A motor rotor needs somewhere to take metal off when it is balanced for 6,000 rpm. Please design the ring that sits at each end of its magnet stack; both ends use the same piece, so 6,000 a year.

Take the end face of the stack as datum. The steel shaft there is 24.04 mm across. At the front its collar, 27 mm across, stands 5 mm from the stack, and the ring fills that space. The stack's core is 40 mm across, its magnets reach 46.1 mm and the tape over them 46.7 mm. The finished rotor is slid through a stator bore of 48 mm. The magnets end 0.5 mm short of the datum, and their field must not be bridged. The rotor may reach 120 °C, and the ring must not creep round or loosen.

The ring lies right beside the magnet ends, so steel is out: it would lead flux from pole to pole. Aluminium would do magnetically, but brass is three times as heavy, and each balancing cut then counts three times as much in the same 5 mm. C360 also cuts cleanly, both on the lathe and at balancing.

The bore is 24.00 mm for a 0.04 mm press on the shaft. Over a rise of 100 K brass outgrows steel by about 0.02 mm on that diameter, so half the press remains. The outside is 45 mm. That puts the cuts well out from the axis but still under the 46.7 mm tape, and the plate clears the stator's bore by 1.5 mm a side. Edges are broken by 0.3 mm, and the piece is the same from either side.

The model, in OpenSCAD:

```openscad
// Balance plate.

$fn = 96;

CORE_BORE = 24;
BALANCE_D = 45;
BALANCE_T = 5;
BALANCE_BREAK = 0.3;

// Ring with all four circular edges chamfered
module ring(inside, outside, length, edge) {
    ri = inside / 2;
    ro = outside / 2;
    rotate_extrude()
        polygon([
            [ri + edge, 0],
            [ro - edge, 0],
            [ro, edge],
            [ro, length - edge],
            [ro - edge, length],
            [ri + edge, length],
            [ri, length - edge],
            [ri, edge]
        ]);
}

ring(CORE_BORE, BALANCE_D, BALANCE_T, BALANCE_BREAK);
```
